Cartons of up to 15 kg ride a belt at 0.3 m/s and must be led into a lane 10 mm wider than they are; they arrive up to 20 mm off their line, and this is the lane's adjustable side. From the outer face of the pick table's side plate, measured upstream, two carrying arms 30 mm wide are welded to the guide's back at 116 and 456 mm, 5 mm above the belt, and the belt's end drum has its axis at 776 mm. Cartons leave sideways just downstream of the datum, no gap over the belt may exceed 5 mm, and friction on the belt is about 0.7; 40 a year.

Cartons rub along this face all day, and stainless sheet needs no coating that could wear off. The strip is 3 mm thick and 34 mm high, laser-cut with one fold on the brake. It starts 6 mm upstream of the datum, clear of the cartons' way out, and its lower edge runs 4 mm over the belt.

At 526 mm it turns outward by 15° for 250 mm, which opens the mouth by 65 mm. A carton 20 mm off its line has 5 mm of play and touches 15 mm out, some 111 mm beyond the last arm. Only its front end is turned aside, which takes about half its friction: 0.5 × 0.7 × 147 = 51 N. That is 5.7 N·m on 51 mm³, or 111 MPa. At the mouth's very tip the same carton would give about 300 MPa and bend the strip, so the outer part is only for lighter cartons.

CAD program (CadQuery, mm):

```python
"""Near guide. y runs upstream, and the side plate's outer face, from which the brief measures, lies at y = 304; z = 0 is the strip's lower edge."""

import math
import cadquery as cq

GUIDE_T = 3
GUIDE_H = 34
NEAR_GUIDE_START = 310
FLARE_Y, FLARE_L, FLARE_ANGLE = 830, 250, 15  # both guides open like a funnel to beyond the belt's edges

flare = math.radians(FLARE_ANGLE)
out, on = FLARE_L * math.sin(flare), FLARE_L * math.cos(flare)
across, along = GUIDE_T / 2 * math.cos(flare), GUIDE_T / 2 * math.sin(flare)
mitre = GUIDE_T / 2 * math.tan(flare / 2)
end_x, end_y = GUIDE_T / 2 + out, FLARE_Y + on

# The guide's face is on x = 0
result = (
    cq.Workplane("XY")
    .polyline([
        (0, NEAR_GUIDE_START),
        (GUIDE_T, NEAR_GUIDE_START),
        (GUIDE_T, FLARE_Y - mitre),
        (end_x + across, end_y - along),
        (end_x - across, end_y + along),
        (0, FLARE_Y + mitre),
    ])
    .close()
    .extrude(GUIDE_H)
    # The bend, with the sheet's thickness as its inside radius
    .edges(cq.selectors.NearestToPointSelector((0, FLARE_Y + mitre, GUIDE_H / 2)))
    .fillet(2 * GUIDE_T)
    .edges(cq.selectors.NearestToPointSelector((GUIDE_T, FLARE_Y - mitre, GUIDE_H / 2)))
    .fillet(GUIDE_T)
)
```
